An arm of 4 mm S235 sheet, 32 mm wide, holds the top of an ATV guard to the rack frame, and alone it is far too weak in bending. Design the piece that stiffens it from below, along its outer edge.

- Datum: the arm's top face where its fold starts.
- Forward of the datum the arm is straight. Behind it the sheet bends down 20° from the arm's line, with a 4 mm inside radius, into a flat tab 55 mm long.
- At the front, a 32 mm tube crosses. In this piece's plane its axis is 146 mm ahead of the datum and 12 mm below the arm's top face. The piece is welded to it as well. The tube crosses on a slant: for every 20 mm outward it runs 10 mm down from the arm's top face and 7.3 mm forward along the arm. Its axis meets that of a 38 mm tube 17 mm outside the arm's outer edge, and it is welded to that tube all round.
- A lug under the tab comes within 8 mm of the tab's outer edge, and within 5 mm when the mount is shifted.
- Bending: 73 N·m at the tube, fading toward the tab.
- 1,500 a year, with as many mirrored for the other side.

Alone, the arm has a section modulus of 32 x 4² / 6 = 85 mm³, and 73 N·m would put about 860 MPa in it. It needs depth. A 4 mm rib of S235 that reaches 19 mm below the arm's top face at the tube raises the modulus to about 350 mm³, and the stress falls to some 210 MPa, under the 235 of the steel.

The moment fades toward the tab, so the rib ends shallower there, 15 mm below the top face. One arc forms the whole lower edge, and the rear lower corner is rounded.

The upper edge follows the arm's underside, round the fold and along the tab. At 4 mm thick and flush with the arm's outer edge, the rib clears the lug even when the mount is shifted, but then by only 1 mm. A weld bead on its inner side would hit the lug, so along the tab the rib is welded on the outer side only.

It is laser cut flat, so one blank serves left and right. Only the front end differs, coped to the tube with a 32 mm saw.

CAD program (FreeCAD, mm):

```python
"""Left gusset."""

import math
import FreeCAD as App
import Part
from FreeCAD import Vector

HOOP_D = 32  # hoops and struts
TUBE_BEND_R = 80  # on the centre line
SAW_RUN = 45  # of the hole saw, to either side of a saddle
NOSE = (0, 0, 0)  # main tube, from its middle outward
DIP = (256, 46, 18)
TIP = (547, 206, 220)
SHOULDER = (270, 90, 182)  # brow tube
CROWN = (164, 102, 224)  # upper hoop
BROW_AT = 172  # main tube, from its middle
UPPER_HOOP_AT = 188  # brow tube, from its foot
ARM_T, ARM_R = 4, 4  # sheet, and inside radius of the fold
ARM_KINK = (229, 222, 238)  # where the fold starts, in the middle of the top face
ARM_L, ARM_W = 138, 32  # the length is the blank's, before it is coped to the hoop
TAB_L = 55
ARM_FOLD = 20  # the arm rises at this angle, and its tab lies level
GUSSET_WAIST, GUSSET_END = 18, 15  # depths from the arm's top face
GUSSET_ROOT = 20  # depth at the blank's front end; stops short of the weld bead where the hoop ends on the brow tube, and is welded to the hoop from its open inner side
FOLD_SIN, FOLD_COS = math.sin(math.radians(ARM_FOLD)), math.cos(math.radians(ARM_FOLD))
DEPTH = ARM_KINK[1] + (ARM_T + ARM_R) * FOLD_SIN + TAB_L
LEFT, RIGHT = 1, -1
OUT, BACK, UP = Vector(0, 1, 0), Vector(0, 0, -1), Vector(-1, 0, 0)  # the vehicle's directions


def spot(corner, side=LEFT):
    out, back, up = corner
    return OUT * (side * out) + BACK * (back - DEPTH) + UP * up


def way(start, end):
    return (end - start).normalize()


def centre_line(before, corner, after):
    into, onward = way(before, corner), way(corner, after)
    half_turn = into.getAngle(onward) / 2
    setback = TUBE_BEND_R * math.tan(half_turn)
    bend_start, bend_end = corner - into * setback, corner + onward * setback
    bend_middle = corner + way(into, onward) * (TUBE_BEND_R / math.cos(half_turn) - TUBE_BEND_R)
    return [
        Part.makeLine(before, bend_start),
        Part.Arc(bend_start, bend_middle, bend_end).toShape(),
        Part.makeLine(bend_end, after),
    ]


def landing(line, distance, start=0.5):
    distance += start * sum(edge.Length for edge in line)
    for edge in line:
        if distance <= edge.Length:
            return edge.valueAt(edge.getParameterByLength(distance))
        distance -= edge.Length


def folded(x, y):
    """A point of the flat arm's side view, turned with the tab about the fold's axis."""
    y -= ARM_T + ARM_R
    return Vector(x * FOLD_COS - y * FOLD_SIN, x * FOLD_SIN + y * FOLD_COS + ARM_T + ARM_R, 0)


# Upper hoop, from its crown to the brow tube
main_tube = centre_line(spot(DIP, RIGHT), spot(NOSE), spot(DIP))
brow_tube = centre_line(landing(main_tube, BROW_AT), spot(SHOULDER), spot(TIP))
crown = spot(CROWN)
hoop_way = way(crown, landing(brow_tube, UPPER_HOOP_AT, 0))
saddle = crown + hoop_way * ((ARM_KINK[0] - CROWN[0]) / hoop_way.y)

# Along the arm (x) and down from its top face (y)
gusset_plane = App.Placement(
    spot(ARM_KINK) + OUT * (ARM_W / 2),
    App.Rotation(
        UP * FOLD_SIN + BACK * FOLD_COS,
        BACK * FOLD_SIN - UP * FOLD_COS,
        OUT * -1,
    ),
)
to_gusset = gusset_plane.inverse()
saw_start = to_gusset.multVec(saddle - hoop_way * SAW_RUN)
saw_end = to_gusset.multVec(saddle + hoop_way * SAW_RUN)
saw = Part.makeCylinder(HOOP_D / 2, 2 * SAW_RUN, saw_start, saw_end - saw_start)

fold_end, top_end, low_end = folded(0, ARM_T), folded(TAB_L, ARM_T), folded(TAB_L, GUSSET_END)
half_fold = math.radians(ARM_FOLD / 2)
fold_start = Vector(0, ARM_T, 0)
fold_middle = Vector(ARM_R * math.sin(half_fold), ARM_T + ARM_R * (1 - math.cos(half_fold)), 0)
front_top, front_low = Vector(-ARM_L, ARM_T, 0), Vector(-ARM_L, GUSSET_ROOT, 0)

outline = Part.Wire([
    Part.makeLine(front_low, front_top),
    Part.makeLine(front_top, fold_start),
    Part.Arc(fold_start, fold_middle, fold_end).toShape(),
    Part.makeLine(fold_end, top_end),
    Part.makeLine(top_end, low_end),
    Part.Arc(low_end, Vector(-ARM_L / 2, GUSSET_WAIST, 0), front_low).toShape(),
])
blank = Part.Face(outline).extrude(Vector(0, 0, ARM_T))
low_corner = low_end + Vector(0, 0, ARM_T / 2)
low_edge = min(blank.Edges, key=lambda edge: edge.CenterOfMass.distanceToPoint(low_corner))
blank = blank.makeFillet(ARM_T / 2, [low_edge])

result = blank.cut(saw)
Part.show(result)
```
